The saw's two wheel boxes need a beam between them that keeps the wheels apart against the pull of the band.

Put x = 0 at the idler wheel's axis; the drive wheel's is at x 1140. Both boxes offer a flat seat 189 mm above the line through the axes, 70 mm deep from front to back, with a wall 60 mm high behind it. The seats run from x -200 to 192 and from x 970 to 1350. The band's middle plane is 41 mm behind the seats' front edge.

The band draws the wheels together with 10 kN. A slide at the idler wheel can take up a few millimetres.

Cover hinges, guards and the control box are screwed to the beam with M6. Two 5 mm switch leads must run protected from the boxes, at x -180 and 1326, to the control box above x 468. Each leaves its wheel box through an M12x1.5 gland, 46 mm behind the seat's front edge, whose thread stands 0.8 mm out of the seat. It enters the control box through another, which is screwed into the beam. Expect chips and coolant. 400 a year.

The seats suit a hollow section, 70 x 60 mm with 6 mm walls. Sawn to length, drilled and tapped in a jig, it needs no welding that could warp it. Its inside is also the duct for the two switch leads.

The band's pull acts 219 mm from the tube's middle: 10 kN x 219 mm = 2.2 kN m. Between the boxes the weakest section is at the 12 mm holes for the leads, with about 20 cm³, so the bending stress is 110 N/mm², under half of S235's yield. The tube bends enough to bring the wheels some 2.6 mm closer, which the slide takes up. Its middle is only 6 mm from the band's plane, so the pull hardly tilts the wheels.

The length of 1544 mm leaves 3 mm at each end for a plug. Three M10 screws per box sit inside on the lower wall, and the key reaches them through 18 mm holes in the upper one. The 6 mm wall gives the M6 threads one diameter of depth.

CAD program (FreeCAD, mm):

```python
"""Beam. x = 0 lies 178 mm from the idler wheel's axis toward the drive wheel, so the brief's x is 178 more.
y counts up from the line through the wheels' axes, and z toward the front, with the seats' front edge at z = -2."""

import FreeCAD as App
import Part
from FreeCAD import Vector

X, Y, Z = Vector(1, 0, 0), Vector(0, 1, 0), Vector(0, 0, 1)
IDLER_X, WHEEL_CENTRES = -178, 1140
DRIVE_X = IDLER_X + WHEEL_CENTRES
COVER_T = 2
BOX_BACK = -72
BEAM_V, BEAM_WALL = (189, 249), 6
IDLER_SIDES, DRIVE_SIDES = (-200, 192), (-170, 210)
IDLER_STRIP_X, DRIVE_STRIP_X = (-179, -9, 161), (-156, 12, 180)
LEAD_THREAD = (12, 1.5)
LEAD_N = -48
STRIP_PITCH = 12
LEAD_WALL, LEAD_WAY = 14.2, 18  # the gland's long thread lines the hole in the wheel box's top wall, and ends in a wider one in the beam
CLEAR = {3: 3.4, 4: 4.5, 5: 5.5, 6: 6.6, 8: 9, 10: 11, 12: 13.5}

# each place is a point and the way out of the hole
BEAM_SCREWS = [(Vector(wheel_x + x, BEAM_V[0] + BEAM_WALL, -30), Y)
               for wheel_x, xs in ((IDLER_X, (-160, 10, 145)), (DRIVE_X, (-135, 30, 160))) for x in xs]
STRIP_SCREWS = [place for wheel_x, xs in ((IDLER_X, IDLER_STRIP_X), (DRIVE_X, DRIVE_STRIP_X)) for x in xs
                for place in ((Vector(wheel_x + x, 205, 1.6), Z),
                              (Vector(wheel_x + x, BEAM_V[1] + COVER_T + 1.6, -54), Y))]
TOP_GUARD_SCREWS = [(Vector(x, 231, 0), Z) for x in (129, 680)]
BACK_GUARD_SCREWS = [(Vector(x, 205, BOX_BACK - 2), -Z) for x in (100, 300, 500, 700)]
CONTROL_SCREWS = [(Vector(x, BEAM_V[1] + 2, -30), Y) for x in (235, 470)]
STRIP_X = 290
LEAD_GLANDS = [(Vector(STRIP_X + s * STRIP_PITCH, BEAM_V[1] + 2, -37), Y) for s in (-1, 1)]  # through the box's floor into the beam
LEAD_SPOTS = ((IDLER_X, -180), (DRIVE_X, 186))
BOX_GLANDS = [(Vector(wheel_x + x, BEAM_V[0] - LEAD_WALL, LEAD_N), -Y) for wheel_x, x in LEAD_SPOTS]  # in each box's top wall, under a hole in the beam


def drill(shape, places, d, depth, start=0):
    """A hole from start to depth under each of places."""
    return shape.cut([Part.makeCylinder(d / 2, depth - start, point - way * depth, way) for point, way in places])


def rounded(span, middle, w, h, r):
    """A bar along x, w by h around middle, with its long edges rounded."""
    bar = Part.makeBox(span[1] - span[0], w, h, Vector(span[0], middle.y - w / 2, middle.z - h / 2))
    return bar.makeFillet(r, [e for e in bar.Edges if e.BoundBox.XLength > 1])


span, middle = (IDLER_X + IDLER_SIDES[0] + 3, DRIVE_X + DRIVE_SIDES[1] - 3), Vector(0, sum(BEAM_V) / 2, (BOX_BACK - COVER_T) / 2)
beam = rounded(span, middle, 60, 70, BEAM_WALL + 2)
beam = beam.cut(rounded(span, middle, 60 - 2 * BEAM_WALL, 70 - 2 * BEAM_WALL, 2))
beam = drill(beam, BEAM_SCREWS, CLEAR[10], BEAM_WALL)
beam = drill(beam, BEAM_SCREWS, 18, -40, -60)  # the key reaches the screws through these
beam = drill(beam, STRIP_SCREWS + TOP_GUARD_SCREWS + BACK_GUARD_SCREWS + CONTROL_SCREWS, 6, 12)
beam = drill(beam, BOX_GLANDS, LEAD_WAY, LEAD_WALL + 2 * BEAM_WALL)
beam = drill(beam, LEAD_GLANDS, LEAD_THREAD[0], 12)

result = beam
Part.show(result)
```
